A floor-standing handling arm turns on a short column, and this tube is the column's body, from the floor plate at 0 to the underside of a 330 mm flange at 185 mm; it carries up to 9.2 kNm of bending from any side, indoors, and 60 are needed a year. Six 8 mm ribs are welded to its outside at 30°, 90° and every 60° on, a weld-in air socket of 26.6 mm diameter enters at 120° and 60 mm up, and a fitter must reach in by hand to a hose coupling on the axis, 60 to 112 mm up. The tube must stay inside a 270 mm circle, clear of the flange's bolt threads.

Bending from any side asks for a round section. I saw it from 219 x 5 mm S355 tube, a stock size well inside the 270 mm circle, then drill one hole and cut one slot in it; no forming is needed.

The fitter gets an upright slot with round ends at 60°, 80 mm wide and 110 mm high. It runs from 52 to 162 mm up, past the whole coupling and the end of the hose above it. It lies midway between two ribs and leaves about 12 mm of wall to each. The socket's hole is 27 mm, which gives 0.4 mm of play for welding, and is also midway between ribs.

The coupling lies about 95 mm in from the tube's outside, so the fitter's knuckles must pass, and a large hand is about 95 mm wide there. A plain 80 mm hole would be 15 mm too small, and a round 110 mm hole would run into the ribs. The slot takes the hand upright, with 15 mm to spare, and leaves 23 mm of wall under the flange. It is cut by plasma, and its edges are ground round for the hand.

The hand hole makes the weakest section. With it on the most strained side, 9.2 kNm gives about 80 MPa across the remaining wall, before the ribs take their share. That leaves room for the higher stress at the hole's edge. Both ends are plain square cuts for fillet welds.

CAD program (CadQuery, mm):

```python
"""Column tube."""

import cadquery as cq

BASE_T = 20
COLUMN_D, COLUMN_WALL, COLUMN_TOP = 219, 5, 225
BIG_FLANGE_T = 20
INLET_Z = 80
INLET_TURN = 120
INLET_HOLE = 27
HAND_HOLE = (110, 80)  # an upright slot: height and width
HAND_HOLE_Z = 127
HAND_HOLE_TURN = 60
COLUMN_LONG = COLUMN_TOP - BIG_FLANGE_T - BASE_T

# air inlet
inlet = (
    cq.Workplane("YZ", origin=(0, 0, INLET_Z - BASE_T))
    .circle(INLET_HOLE / 2)
    .extrude(COLUMN_D)
    .rotate((0, 0, 0), (0, 0, 1), INLET_TURN)
)

hand_hole = (
    cq.Workplane("YZ", origin=(0, 0, HAND_HOLE_Z - BASE_T))
    .slot2D(*HAND_HOLE, angle=90)
    .extrude(COLUMN_D)  # the edges are ground round after cutting, which isn't drawn
    .rotate((0, 0, 0), (0, 0, 1), HAND_HOLE_TURN)
)

tube = (
    cq.Workplane("XY")
    .circle(COLUMN_D / 2)
    .circle(COLUMN_D / 2 - COLUMN_WALL)
    .extrude(COLUMN_LONG)
    .cut(inlet)
    .cut(hand_hole)
)

result = tube
```
